Two of these strips go into each survey drone, 400 a year, to stiffen the long edges of a thin plastic battery hatch, 205 mm wide and 349 long, that is held only by a hinge in the middle of its front edge and a bolt near its rear edge. Each is bonded under the hatch along its curve, beside two cross-bows that butt against its inner face at x = 86.5 from the centreline, at y = 235 and y = 405 behind the nose; outboard, the ledge of the seal's gutter begins at x = 96 and, ahead of y = 225, curves inward on a radius of 96 about the centreline, and below there are nearly 22 mm free, over the top of a frame at y = 275. Air suction and the seal's push lift the whole hatch with about 57 N.

Between hinge and bolt the hatch works as a beam 350 mm long. The lift bends it with 57 x 350 / 8 = 2490 N mm, half for each stringer. A plywood strip on edge, 3 mm thick and 10 deep, has a section modulus of 50 mm³ and sees 25 MPa even with no help from the hatch. Birch bears that, so I go no deeper.

It is laser-cut from 3 mm plywood. The cut gives the top edge the hatch's own curve for nothing, taken at the outer face, where the hatch is lower, so the edge fits under it. The edge is cut square and the hatch slopes by about 16° across it, so the glue line opens from 0.1 mm at the outer face to about 1 mm at the inner one. The strip is therefore bonded in elastic polyurethane, which fills that wedge; a thin glue would hold it by its outer corner only.

It runs from y = 205 to 435 and so passes both bows by 30 mm. Each end tapers to 5 mm, and bends with the sheet instead of peeling the glue. Its outer face is at x = 89.5, which leaves 6.5 mm to the gutter's straight side and about 4 mm at the front end, where the gutter curves in.

The part in CadQuery (millimetres):

```python
"""Hatch stringer. Stiffens a long edge of the main hatch.

In the finished part x runs aft from the nose, y is the height above the floor, and z = 0 is the middle of the strip's thickness, 88 from the centreline.
The surface functions take x from the centreline and y aft from the nose, as the brief does.
"""

from functools import cache
import cadquery as cq

UP = 1
WALL = 0.6
BOND = 0.12  # glue line between a skin and what lies on it
SEAM = 0.06  # half the glue line between an upper and a lower skin
ROOT = 200  # wing seam
TIP = 1010  # winglet seam
CHORD_STEPS = (0, 0, 0.08, 0.24, 0.44, 0.64, 0.84, 1, 1)
BODY_ROWS = (
    (0, 2, 985, 152, 145, (26, 72, 99, 94, 62, 40, 23), (9, 48, 66, 68, 50, 33, 28)),
    (18, 2, 980, 152, 145, (23, 70, 98, 93, 62, 39, 22), (9, 47, 66, 68, 50, 33, 25)),
    (33, 5, 915, 157, 145, (18, 63, 92, 92, 64, 39, 20), (9, 46, 67, 69, 53, 35, 20)),
    (57, 21, 848, 164, 144, (14, 54, 82, 87, 65, 41, 16), (9, 46, 66, 70, 56, 38, 14)),
    (87, 58, 784, 171, 143, (11, 48, 69, 78, 58, 39, 7), (8, 46, 59, 66, 52, 36, 7)),
    (121, 116, 733, 176, 142, (10, 41, 54, 64, 44, 32, 2), (7, 42, 44, 53, 39, 29, 2)),
    (155, 180, 704, 178, 141, (10, 31, 38, 42, 29, 18, 0.5), (7, 28, 28, 33, 24, 16, 0.5)),
    (181, 219, 697, 179, 141, (10, 26, 35, 31, 21, 12, 0.3), (6, 19, 25, 24, 18, 9, 0.3)),
    (ROOT, 231, 702, 179, 142, (10, 27, 32, 27, 17, 7, 0.3), (5, 18, 25, 23, 17, 8, 0.3)),
)
TIP_ROW = (TIP, 666, 913, 190, 179, (5, 13, 15, 12, 8, 3, 0.3), (3, 9, 12, 11, 8, 4, 0.3))
HATCH_WALL = 0.8
HATCH_INSIDE = WALL - HATCH_WALL
STRINGER_X, STRINGER_YS, STRINGER_DEEP = 88, (205, 435), 10
PLY = 3


def blend(values, t):
    """A clamped cubic B-spline over these control values, at t from 0 to 1."""
    spans = len(values) - 3
    knot = lambda k: min(max(k - 3, 0), spans) / spans
    first = min(max(int(t * spans), 0), spans - 1)
    d = list(values[first:first + 4])
    for level in (1, 2, 3):
        for j in range(3, level - 1, -1):
            a, b = knot(first + j), knot(first + j + 4 - level)
            d[j] = d[j - 1] + (d[j] - d[j - 1]) * (t - a) / (b - a)
    return d[3]


def solve(rising, goal, low=0.0, high=1.0):
    """Where a rising function reaches its goal."""
    for _ in range(14):
        middle = (low + high) / 2
        low, high = (middle, high) if rising(middle) < goal else (low, middle)
    a, b = rising(low), rising(high)
    return low + (high - low) * min(max((goal - a) / (b - a), 0), 1)


@cache
def station(x):
    """The row of the cage at x, as one flat list without x: blended in the body, straight in the wing."""
    rows = [(*r[:5], *r[5], *r[6]) for r in (*BODY_ROWS, TIP_ROW)]
    if abs(x) >= ROOT:
        return [a + (b - a) * (abs(x) - ROOT) / (TIP - ROOT) for a, b in zip(*rows[-2:])][1:]
    columns = list(zip(*[(-r[0], *r[1:]) for r in rows[-2:0:-1]], *rows[:-1]))
    t = solve(lambda t: blend(columns[0], t), abs(x))
    return [blend(column, t) for column in columns[1:]]


def chord_y(x, share):
    front, back = station(x)[:2]
    return front + (back - front) * share


def along(share):
    """The section's parameter at a share of the chord."""
    return solve(lambda v: blend(CHORD_STEPS, v), share)


def rise(x, v, side):
    return blend((0, *(station(x)[4:11] if side == UP else station(x)[11:]), 0), v) + SEAM


def inner(x, v, side):
    share, row = blend(CHORD_STEPS, v), station(x)
    return cq.Vector(x, chord_y(x, share), row[2] + (row[3] - row[2]) * share + side * rise(x, v, side))


def normal(x, v, side):
    spanwise = inner(x + 0.05, v, side) - inner(x - 0.05, v, side)
    return spanwise.cross(inner(x, v + 1e-4, side) - inner(x, v - 1e-4, side)).normalized() * side


def skin(x, v, side, out=0.0):
    """A point of the upper or lower skin, so far outside its inner surface."""
    return inner(x, v, side) + normal(x, v, side) * out


@cache
def over(x, y, side, out):
    """Station and parameter of the skin's point that lies over or under x, y."""
    at_x, at_y = x, y
    for _ in range(4):
        front, back = station(at_x)[:2]
        found = at_x, along((at_y - front) / (back - front))
        point = skin(*found, side, out)
        at_x, at_y = at_x + x - point.x, at_y + y - point.y
    return found


def height(x, y, side, out=WALL):
    return skin(*over(x, y, side, out), side, out).z


def hatch_beam(start, end, level, taper=0.5):
    """A strip on edge under a hatch, whose height is level(run); it tapers at both ends to that share of its depth."""
    top = [(run, level(run)) for run in (start + (end - start) * k / 16 for k in range(17))]
    bottom = [(run, z - STRINGER_DEEP * (taper if run in (start, end) else 1)) for run, z in top[::2]]
    return (
        cq.Workplane("XY")
        .spline(top)
        .lineTo(*bottom[-1])
        .lineTo(*bottom[-2])
        .spline(bottom[-3:0:-1], includeCurrent=True)
        .lineTo(*bottom[0])
        .close()
        .extrude(PLY / 2, both=True)
    )


result = hatch_beam(*STRINGER_YS, lambda y: height(STRINGER_X + PLY / 2, y, UP, HATCH_INSIDE - BOND))
```
